A cover for the lower left of a humanoid robot's chest, below the main chest shell. Datum: the torso's middle, at the floor deck's underside; x to the left, y rearward, z up.
- Chest shell above: lower edge at z = 59. There it is about 160 wide from the middle, and reaches from y = −204 to y = 115.
- A matching cover meets this one at x = 0 behind.
- Floor deck: its end face at x = 108 has M4 threads at y = −24 and 22, z = 5.
- Belly panel, 3 mm thick, fixed to the chest shell: it closes the front out to x = 87 low down and x = 81 at the top. Its back face leans from y = −172 at its lower edge, z = −6, to y = −183 at z = 59.
- A 13 mm oil hose leaves sideways at y = 72, z = 28.
- Carries only itself; must survive knocks.
- Two a year.

At two a year a mould is out of the question, and the shape is curved in every direction, so the skirt is printed in PETG and painted. It prints standing on its flat upper edge.

The wall is 2.5 mm and continues the chest shell's surface down to z = −15. The upper edge stays 0.2 mm below the shell, and the rear edge 0.15 mm short of the middle, so that neither neighbour is forced.

Two bosses of 14 mm reach from the wall to the deck's end. Each is counterbored from outside to a 4 mm floor, so a short M4 screw clamps on solid plastic and its head is hidden.

In front the surface steps back to a ledge about 9 mm wide, on which the belly panel lies with 0.4 mm of play round its edge. The hose gets a 28 mm hole, wide enough for it to shift as the waist moves.

CAD program (build123d, mm):

```python
"""Left skirt. Here z counts from the ground that the robot stands on: the floor deck's underside is at z = 1000."""

import math
from functools import cache
from build123d import *

HEIGHT = 1700
SHOULDER = (256, 0, 1342)  # pitch, roll and twist axes cross here
CLEAR = {2: 2.4, 2.5: 2.9, 3: 3.4, 4: 4.5, 5: 5.5, 6: 6.6, 8: 9}  # ISO 273, medium
HEAD = {2: 3.8, 2.5: 4.5, 3: 5.5, 4: 7, 5: 8.5, 6: 10}  # ISO 4762
BULKHEAD, BULKHEAD_THICK, DECK = 52, 6, 10  # the bulkheads stand this far before and behind the middle; three decks lie between them
FLOOR_Z, SHELF_Z, TOP_Z = 1000, 1145, 1385
FLOOR_HALF = 108
SHELF_HALF = 178
LONG_SPACER, BOTTLE_SPACER = 100, 60
CAMERA_Z = 1293
COOLER_Z = 1213
BOTTLE_CLAMPS = (1160, 1345)
CLAMP_SCREWS = 62
LIFTING_EYE = (134, -30, 36)  # x, y, distance of the legs
COLLAR_SCREW = (92, -124)
SHELF_SCREWS, FLOOR_SCREWS = (-43, 5), (-24, 22)  # y of the shells' screws in the decks' ends
WALL = 2.5
CHEST_WIDEST = -70
SKIRT_TOP = 1059
ARMHOLE = 57
CHEST = [(985, 124, -186, 88, 98, 0), (1020, 143, -196, 104, 98, 0), (1085, 172, -210, 122, 96, 0), (1160, 196, -219, 128, 94, 0), (1240, 206, -217, 128, 96, 0),
         (1300, 207, -204, 127, 102, 0.1), (1340, 207, -189, 125, 112, 0.5), (1372, 204, -172, 118, 119, 0.85), (1400, 179, -154, 104, 125, 1), (1424, 152, -137, 84, 128, 1), (1450, 137, -114, 62, 130, 1)]
NECK_ROWS = [(TOP_Z + DECK, 66, -88, 32), (1445, 65, -87, 31), (1460, 58, -82, 24), (1474, 52, -76, 16)]
WAYS = {"+X": (1, 0, 0), "-X": (-1, 0, 0), "+Y": (0, 1, 0), "-Y": (0, -1, 0), "+Z": (0, 0, 1), "-Z": (0, 0, -1)}
BOTH = (-1, 1)
CUT, KEEP = Mode.SUBTRACT, Mode.INTERSECT


def at(origin=(0, 0, 0), z="+Z", y=None):
    """A frame with its z axis, and its y axis if that matters, along named ways."""
    z_dir = Vector(WAYS[z])
    y_dir = Vector(WAYS[y or ("+Y" if z[1] == "Z" else "+Z")])
    return Plane(origin, y_dir.cross(z_dir), z_dir).location


def facing(sign, axis):
    return "+-"[sign < 0] + axis


def closed(arcs):
    """The face inside arcs (start, middle, end) and the straight lines between them."""
    edges = []
    for (a, middle, b), (following, _, _) in zip(arcs, arcs[1:] + arcs[:1]):
        if (b - a).length > 1e-6:
            edges.append(Edge.make_three_point_arc(a, middle, b))
        if (following - b).length > 1e-6:
            edges.append(Edge.make_line(b, following))
    return Face(Wire(edges))


def outline(corners, radius=0):
    """A polygon with rounded corners; a third number gives a corner a radius of its own."""
    points, arcs = [Vector(c[0], c[1]) for c in corners], []
    for k, p in enumerate(points):
        r = corners[k][2] if len(corners[k]) > 2 else radius
        a, b = (points[k - 1] - p).normalized(), (points[(k + 1) % len(points)] - p).normalized()
        half = math.acos(a.dot(b)) / 2
        arcs.append((p + a * (r / math.tan(half)), p + (a + b).normalized() * (r / math.sin(half) - r), p + b * (r / math.tan(half))))
    return closed(arcs)


def box(u0, u1, v0, v1, radius=0):
    u0, u1, v0, v1 = *sorted((u0, u1)), *sorted((v0, v1))
    return outline([(u0, v0), (u1, v0), (u1, v1), (u0, v1)], radius)


def disc(d, u=0, v=0):
    return Face(Wire.make_circle(d / 2, Plane((u, v, 0))))


def mirrored(half):
    """The corners of a symmetric outline from those of its right half."""
    return half + [(-c[0], *c[1:]) for c in reversed(half) if c[0]]


def flipped(corners, sign):
    return [(sign * c[0], *c[1:]) for c in corners]


def pad(axis, faces, a, b, mode=Mode.ADD):
    """Extrudes sketches along an axis from a to b. They are drawn in (y, z) for X, (x, z) for Y and (x, y) for Z."""
    a, b = sorted((a, b))
    plane = {"X": Plane.YZ.offset(a), "Y": Plane.XZ.offset(-b), "Z": Plane.XY.offset(a)}[axis]
    extrude([plane * f for f in (faces if isinstance(faces, list) else [faces])], b - a, dir=plane.z_dir, mode=mode)


def pocket(axis, faces, a, b):
    pad(axis, faces, a, b, CUT)


def lathe(profile, places=(Location(),), mode=Mode.ADD):
    """Revolves a profile of (diameter, z) about z, once at each place."""
    section = Face(Wire.make_polygon([(d / 2, 0, z) for d, z in profile]))
    with BuildPart(mode=Mode.PRIVATE) as tool:
        revolve(section, Axis.Z)
    add([tool.part.solid().moved(place) for place in places], mode=mode)


def spots(way, level, points):
    """Frames on the face at that level which looks that way; points as for pad."""
    k = "XYZ".index(way[1])
    return [at((*p[:k], level, *p[k:]), way) for p in points]


def drill(places, d, depth, lead=0, sink=None):
    """Holes into the faces at places, with a lead-in chamfer or a counterbore (diameter, depth)."""
    mouth = [(sink[0], 0), (sink[0], -sink[1]), (d, -sink[1])] if sink else [(d + 2 * lead, 0), (d, -lead)] if lead else [(d, 0)]
    lathe([(0, 0), *mouth, (d, -depth), (0, -depth)], places, CUT)


def clear(places, m, depth, sunk=0):
    """Clearance holes for cap screws, their heads sunk so deep."""
    drill(places, CLEAR[m], depth, sink=(HEAD[m] + 1, sunk) if sunk else None)


def even(rows, count):
    """Rows at even steps, on curves that pass through the given ones and never overshoot them."""
    steps = [math.hypot(b[0] - a[0], max(abs(v - u) for u, v in zip(a[1:], b[1:]))) for a, b in zip(rows, rows[1:])]
    rates = [[(v - u) / h for u, v in zip(a, b)] for a, b, h in zip(rows, rows[1:], steps)]
    slopes = [rates[0], *([2 * p * q / (p + q) if p * q > 0 else 0 for p, q in zip(a, b)] for a, b in zip(rates, rates[1:])), rates[-1]]
    out = []
    for i in range(count):
        s, k = i * sum(steps) / (count - 1), 0
        while k < len(steps) - 1 and s > steps[k]:
            s, k = s - steps[k], k + 1
        t, h = s / steps[k], steps[k]
        out.append([(1 + 2 * t) * (1 - t) ** 2 * a + t * (1 - t) ** 2 * h * p + t * t * (3 - 2 * t) * b + t * t * (t - 1) * h * q for a, b, p, q in zip(rows[k], rows[k + 1], slopes[k], slopes[k + 1])])
    return out


def inset(rows, wall, ends):
    """Rows (z, half width, front, back, ...) moved inward by wall; ends moves the lowest and the highest along z."""
    out = []
    for k, row in enumerate(rows):
        a, b = rows[max(k - 1, 0)], rows[min(k + 1, len(rows) - 1)]
        by = [wall * min(math.hypot(1, (b[i] - a[i]) / (b[0] - a[0])), 2.5) for i in (1, 2, 3)]
        z = row[0] + ends[0] * (k == 0) - ends[1] * (k == len(rows) - 1)
        out.append((z, row[1] - by[0], row[2] + by[1], row[3] - by[2], *row[4:]))
    return out


def curves(z, *halves):
    """A closed wire at height z from the Bezier curves of its right half, front to back."""
    right = [[Vector(x, y, z) for x, y in c] for c in halves]
    left = [[Vector(-p.X, p.Y, z) for p in reversed(c)] for c in reversed(right)]
    return Wire([Edge.make_bezier(*c) for c in right + left])


@cache
def chest_body(wall=0, ends=(0, 0)):
    """The chest: a cambered breastplate whose edges rise to ridges toward the collar, full cheeks and a plain back."""
    wires = []
    for z, half, front, back, plate, ridge in even(inset(CHEST, wall, ends), 20):
        plate, edge, y = plate - wall * ridge * 1.2, front + 9, CHEST_WIDEST
        wide, deep = half - plate, y - edge
        wires.append(curves(z, [(0, front), (plate / 2, front), (plate, edge)],
                            [(plate, edge), (plate + (0.55 - 0.35 * ridge) * wide, edge + (0.1 + 0.5 * ridge) * deep), (half, y - (0.6 - 0.15 * ridge) * deep), (half, y)],
                            [(half, y), (half, y + 0.84 * (back - y)), (0.84 * half, back), (0, back)]))
    return Solid.make_loft(wires)


def posts(places, d, length, mode=CUT):
    """Bosses that stand on places; taken out of a shell's room, they grow to its wall."""
    lathe([(0, 0), (d, 0), (d, length), (0, length)], places, mode)


def post_holes(places, m, length, floor=4):
    """The screw holes of such bosses, counterbored from outside down to a floor."""
    drill([place * Pos(0, 0, length) for place in places], CLEAR[m], length + 1, sink=(HEAD[m] + 1.5, length - floor))


def shell_screws(half, ys, z):
    return [at((s * half, y, z + DECK / 2), facing(s, "X")) for y in ys for s in BOTH]


EYE_LEGS = [(s * LIFTING_EYE[0] + t * LIFTING_EYE[2] / 2, LIFTING_EYE[1]) for s in BOTH for t in BOTH]
PLATE_FACE = BULKHEAD + BULKHEAD_THICK
BOTTLE_SPACERS = [(s * CLAMP_SCREWS, z) for z in BOTTLE_CLAMPS for s in BOTH]
CLAMP_FOOT = 131
EYE_ROD = 8
CAMERA_FACE = -PLATE_FACE - LONG_SPACER - 25
BELLY = Plane((0, -170, 985), x_dir=(1, 0, 0), z_dir=(0, -1, -0.18))  # the floor of the belly's recess
BELLY_HEIGHT = 140
SHELF_POSTS, FLOOR_POSTS = shell_screws(SHELF_HALF, SHELF_SCREWS, SHELF_Z), shell_screws(FLOOR_HALF, FLOOR_SCREWS, FLOOR_Z)
COLLAR_POSTS = spots("+Z", TOP_Z + DECK, [(s * COLLAR_SCREW[0], COLLAR_SCREW[1]) for s in BOTH])
CONTROLS = {name: at((x, 128, z), "+Y") for name, x, z in (("Stop button", -92, 1300), ("Main switch", 92, 1300), ("Charge socket", 92, 1258))}  # on the back
LOOP_HOLE = (72, 1028)  # y and z where the two main hoses leave the skirts
BLUNT = 0.3


def belly_outline(grow):
    return outline(mirrored([(90 + grow, -20, 0), (76 + grow, BELLY_HEIGHT + grow, 15 + grow)]))


def chest_recesses(grow):
    """The scoop under the chin, the camera's eye socket and the belly's recess."""
    scoop = Solid.make_loft([Plane.XY.offset(z) * outline(mirrored([(half + grow, -190, 0), (half - 8 + grow, back + grow, 14 + grow)])).outer_wire() for z, half, back in ((1404 - grow, 64, -130), (1456, 88, -96))], ruled=True)
    socket = Solid.make_loft([Plane.XZ.offset(-y) * box(-half - grow, half + grow, low - grow, 1311 + grow, 11 + grow).outer_wire() for y, half, low in ((CAMERA_FACE - 3 + grow, 52, 1275), (-225, 62, 1250))], ruled=True)
    belly = Solid.extrude(BELLY.offset(-grow) * belly_outline(grow), BELLY.z_dir * 60)
    return [scoop, socket, belly]


def grille():
    """Two rows of five triangles, the outer ones clipped."""
    holes = []
    for row in BOTH:
        for k in range(-2, 3):
            x, near, far = 29 * k, 3, 24
            corners = [(x - 22, far), (x + 22, far), (x, near)] if k % 2 else [(x - 22, near), (x + 22, near), (x, far)]
            if abs(k) == 2:
                corners = flipped([(36, near), (77, near), (73, 15), (59, far)], k // 2)
            holes.append(outline([(u, COOLER_Z + row * v) for u, v in corners], 1))
    return holes


@cache
def chest_shell():
    """The whole chest, before it is parted into front, back and skirts."""
    with BuildPart() as room:
        add(chest_body(WALL, (-1, WALL)))
        add(chest_recesses(WALL), mode=CUT)
        posts(SHELF_POSTS + FLOOR_POSTS, 14, 60)
        posts(COLLAR_POSTS, 14, 70)
        posts(spots("+Y", PLATE_FACE + BOTTLE_SPACER, BOTTLE_SPACERS), 16, 20)
        posts([place * Pos(0, 0, -14) for place in CONTROLS.values()], 30, 20)
    with BuildPart() as p:
        add(chest_body())
        add(room.part, mode=CUT)
        posts(spots("+Y", PLATE_FACE + BOTTLE_SPACER, BOTTLE_SPACERS), 14, CLAMP_FOOT - PLATE_FACE - BOTTLE_SPACER, Mode.ADD)
        posts([place * Pos(0, 0, -10) for place in CONTROLS.values()], 28, 10, Mode.ADD)
        add(chest_recesses(0), mode=CUT)
        add(Solid.extrude(BELLY.offset(-10) * belly_outline(-9), BELLY.z_dir * 12), mode=CUT)
        pocket("Y", grille() + [box(-47, 47, CAMERA_Z - 14, CAMERA_Z + 14, 12)], -240, -170)
        pocket("X", disc(2 * ARMHOLE, *SHOULDER[1:]), 168, 230)
        pocket("X", disc(2 * ARMHOLE, *SHOULDER[1:]), -168, -230)
        pocket("Z", box(-67, 67, NECK_ROWS[0][2] - 1, NECK_ROWS[0][3] + 1, 52), 1430, HEIGHT)
        pocket("Z", [disc(EYE_ROD + 4, *c) for c in EYE_LEGS], TOP_Z + DECK, HEIGHT)
        post_holes(SHELF_POSTS + FLOOR_POSTS, 4, 60)
        post_holes(COLLAR_POSTS, 4, 70, 24)
        clear(spots("+Y", CLAMP_FOOT, BOTTLE_SPACERS), 5, 20)
        drill([place * Pos(0, 0, 5) for place in CONTROLS.values()], 16.4, 25)
        drill([at((s * 160, *LOOP_HOLE), facing(s, "X")) for s in BOTH], 28, 70)
        drill([at((0, 120, 1416), "+Y")], 6, 45)  # for the extinguisher's lead
    return p.part


def turned_for_bed(part, axis, angle, corners):
    """Turned to lie across the printer's bed, with its outermost sharp corners taken off"""
    turned = part.rotate(axis, angle)
    reach = turned.bounding_box()
    with BuildPart() as p:
        add(turned)
        for sign, along in corners:
            s, edge = (1, getattr(reach.max, along)) if sign == "+" else (-1, getattr(reach.min, along))
            pocket(along, box(-HEIGHT, HEIGHT, -HEIGHT, HEIGHT), edge - s * BLUNT, edge + s)
    return p.part


with BuildPart() as half:
    add(chest_shell())
    pad("Z", box(0.15, 250, -250, 200), 900, SKIRT_TOP - 0.2, KEEP)

result = turned_for_bed(half.part, Axis.Z, 0, ["-Y"])
```
